The shaft centres a fan's rotor in two ball bearings at 16,000 rpm. The blades' torque does not pass through it.

Heights in mm from the fan's outlet face, z = 0, where a label closes the motor:
- bearings with a bore of 3 at z = 3.2 to 7.2 and 21.5 to 25.5; they must slide on from the lower end;
- a shim 0.5 thick under the lower bearing, and a DIN 471 circlip, 3 x 0.4, under that;
- a brass bush with a bore of 3.00, from z = 29.5 to 36, which must sit tight on the shaft without adhesive;
- a spring that pushes the bush away from the upper bearing with 4 N, so the circlip pulls up on the shim.

Make 200,000 a year, two for each product.

One diameter cannot both slide in the bearings and hold the bush. The shaft is therefore 2.99 up to z = 29.5, which leaves 0.01 in the bearings and lets the spring take up the play. Above that it is 3.015, a press fit of 0.015 in the bush.

The inner rings can creep on a sliding fit, so the surface should be hard. I choose stainless steel 420, hardened to 52 HRC and ground. At this number the blank is cut and pointed on a header and its groove is rolled, which saves turning.

The groove is 2.8 across and 0.5 wide for the 0.4 circlip. Its lower wall is at z = 2.3, where the clip and the shim fill the space up to the bearing. Both ends taper over 0.6, to enter bush and bearings. The lower end stops at z = 1, clear of the label.

The model, in CadQuery:

```python
"""Shaft."""

import cadquery as cq

SHAFT_D, SHAFT_SLIP, SHAFT_PRESS, SHAFT_LOW, ROTOR_TOP = 3, 0.01, 0.015, 1, 36
BEARING_Z = (3.2, 21.5)
CLIP_GROOVE = 2.8
CLIP_SLOT = 0.5
CLIP_T = 0.4
SHIM_T = 0.5
CLIP_Z = BEARING_Z[0] - SHIM_T - CLIP_T
BUSH_LOW = 29.5

r, end, groove = (SHAFT_D - SHAFT_SLIP) / 2, (SHAFT_D + SHAFT_PRESS) / 2, CLIP_Z

result = (
    cq.Workplane("XZ")
    .polyline([(0, SHAFT_LOW), (r - 0.3, SHAFT_LOW), (r, SHAFT_LOW + 0.6), (r, groove), (CLIP_GROOVE / 2, groove),
               (CLIP_GROOVE / 2, groove + CLIP_SLOT), (r, groove + CLIP_SLOT), (r, BUSH_LOW), (end, BUSH_LOW),
               (end, ROTOR_TOP - 0.6), (r - 0.3, ROTOR_TOP), (0, ROTOR_TOP)])
    .close()
    .revolve(360, (0, 0), (0, 1))
)
```
